- Fixed panel below a side door on a field robot. The door hangs from it and folds down.
- Datum: the middle of the panel's lower edge.
- Behind it runs a rail of slotted profile, 30 mm high, centred 45 mm up and reaching 280 mm to each side. It takes M5 nuts.
- Two aluminium hinges, 70 mm long, to be welded on, are centred 255 mm to each side. Their axis lies 85 mm up, 4 mm outside the panel's face.
- The door starts 86 mm up, ends 324 mm up and weighs 1 kg. A cord stops it at 100°. It runs from the door, 250 mm up when shut and 266 mm to one side, to the frame just behind the panel's face, 330 mm up.
- At the ends, the shell's curved edges stand 328 mm from the middle at the bottom and 340 at the top.
- A battery cover ends 2 mm below.
- Rain, dust, shaking.
- Ten a year.

The hinges are welded on, so the panel has to be a weldable aluminium: 5052-H32, 2 mm thick, the same as its neighbours so that the faces lie flush. It is laser cut, which makes the curved ends no dearer than straight ones.

It is 84 mm high. Its top edge stays 1 mm below the hinge axis and the door starts 1 mm above, so the two edges don't meet as the door folds down. The ends follow the shell's curve with a gap of 2 mm.

The door weighs only 10 N. When it is open, a hand that leans on the middle of its edge with 100 N draws the cord with about 190 N. The cord slants and sits at one side, so the hinges still press the sheet inward with about 110 N, and one screw takes about 170 N across. An M5 screw clamps with some 3 kN, which holds 450 N by friction at 0.15, so two are enough. Their 5.5 mm holes lie 150 mm to each side, at the rail's mid-height. They are well inboard of the hinges, so welding heat doesn't distort the metal around them. The rail's 30 mm face behind the sheet keeps it from tilting under the door.

The part in CadQuery (millimetres):

```python
"""Lower strip, lying flat: x runs along the panel, y is up, z points outward. Heights named _Z count from the ground, 630 below the panel's lower edge."""

import cadquery as cq

SIDE_RAIL_Z = 675
SKIN = 2
CORNER_Y = 555
CORNER_R = 240
HALF_L = CORNER_Y + CORNER_R
EAVE_Z = 1020
SILL_Z = 715
SKIRT_Z = 630
SEAM = 1
TAIL_EDGE = ((328, SKIRT_Z), (340, SILL_Z), (376, 825), (420, 912), (476, 972), (CORNER_Y - 2, EAVE_Z))
BOX_SCREW_Y = 150
CLEAR = {3: 3.4, 4: 4.5, 5: 5.5, 6: 6.6, 8: 9}
SIDES = (1, -1)


def between_tails(gap):
    """The side of the body between the shell's curved edges, in (y, z): along the robot, and up from the ground."""
    edge = [(y - gap, z) for y, z in TAIL_EDGE]
    return (
        cq.Workplane("XY")
        .moveTo(0, edge[0][1])
        .lineTo(*edge[0])
        .spline(edge[1:], includeCurrent=True)
        .lineTo(0, edge[-1][1])
        .mirrorY()
    )


low = SKIRT_Z
high = SILL_Z - SEAM

panel = (
    between_tails(2 * SEAM)
    .extrude(SKIN)
    .translate((0, -low, 0))
    .intersect(cq.Workplane("XY").box(2 * HALF_L, high - low, SKIN, centered=(True, False, False)))
)

result = (
    panel.faces(">Z")
    .workplane(origin=(0, 0, 0))
    .pushPoints([(s * BOX_SCREW_Y, SIDE_RAIL_Z - low) for s in SIDES])
    .hole(CLEAR[5])
)
```
